We need the piece that keeps two taper roller bearings on the shaft of a grab's rotator. The whole grab hangs on it.

Datum is the upper bearing's top face. The inner ring there measures 200 to 228 mm across. The shaft carries an M200 x 3 thread from the datum up to 16 mm. Around it is a greased room 256 mm across and 17 mm high, whose walls stand still while this piece turns with the shaft.

It sets the bearings' preload against a ground spacer and must not work loose under shocks. Grab and load pull with 29 kN. Levering adds about 180 kN, all on one side of the ring. It must come off again for a bearing change. Yearly need: 150.

The thread on the shaft makes this a ring nut. It is 16 mm thick and 250 across, which leaves 3 mm all round and 1 mm above in the bearing room.

The load sits on one side, so the ring is bent as well as pulled. I estimate 200 to 400 MPa, still to be tested; S355 could yield, so it is 42CrMo4. It is turned from thick tube, with the thread and the bearing face cut in one chucking. A face out of square would press the inner ring on one side and spoil the preload.

Four blind holes, 10 mm wide and 9 deep at radius 114, take a pin spanner. Four radial M8 holes at mid-height, set 45° from them, take set screws that lock the nut on the shaft's thread. Straight on the thread, their hard ends would crush its crests, and the nut would tear it when it comes off for a bearing change. So a brass plug, 6.5 mm across and 3 mm long, goes in under each screw once the nut is tight. At 20 mm long those screws then still end 2 mm below the rim.

The part in OpenSCAD (millimetres):

```openscad
// Bearing retainer.

$fn = 96;

M8 = 8;  // major diameter
LEAD = 1;  // chamfer of the two outer rims
SPANNER_D = 10;
SPANNER_DEEP = 9;
BEARING_D = 200;
RETAINER_D = 250;
RETAINER_T = 16;
RETAINER_N = 4;
RETAINER_PINS_R = 114;
eps = 0.01;

// A hole down from the origin, ending in the drill's point.
module drilled(d, depth)
    rotate_extrude()
        polygon([
            [0, eps],
            [0, -depth - 0.3 * d],
            [d / 2, -depth],
            [d / 2, eps]
        ]);

// A place on a round face, looking outward.
module radial(r, angle, z)
    rotate([0, 0, angle]) translate([r, 0, z]) rotate([0, 90, 0]) children();

function evenly(n, start = 0) = [for (k = [0 : n - 1]) start + 360 * k / n];

module ring()
    rotate_extrude($fn = 360)
        polygon([
            [BEARING_D / 2, 0],
            [RETAINER_D / 2 - LEAD, 0],
            [RETAINER_D / 2, LEAD],
            [RETAINER_D / 2, RETAINER_T - LEAD],
            [RETAINER_D / 2 - LEAD, RETAINER_T],
            [BEARING_D / 2, RETAINER_T]
        ]);

difference() {
    ring();
    for (a = evenly(RETAINER_N, 180 / RETAINER_N))
        rotate([0, 0, a])
            translate([RETAINER_PINS_R, 0, RETAINER_T])
                drilled(SPANNER_D, SPANNER_DEEP);
    for (a = evenly(RETAINER_N))  // for set screws, each on a loose brass plug
        radial(RETAINER_D / 2, a, RETAINER_T / 2)
            drilled(M8, RETAINER_D / 4);
}
```
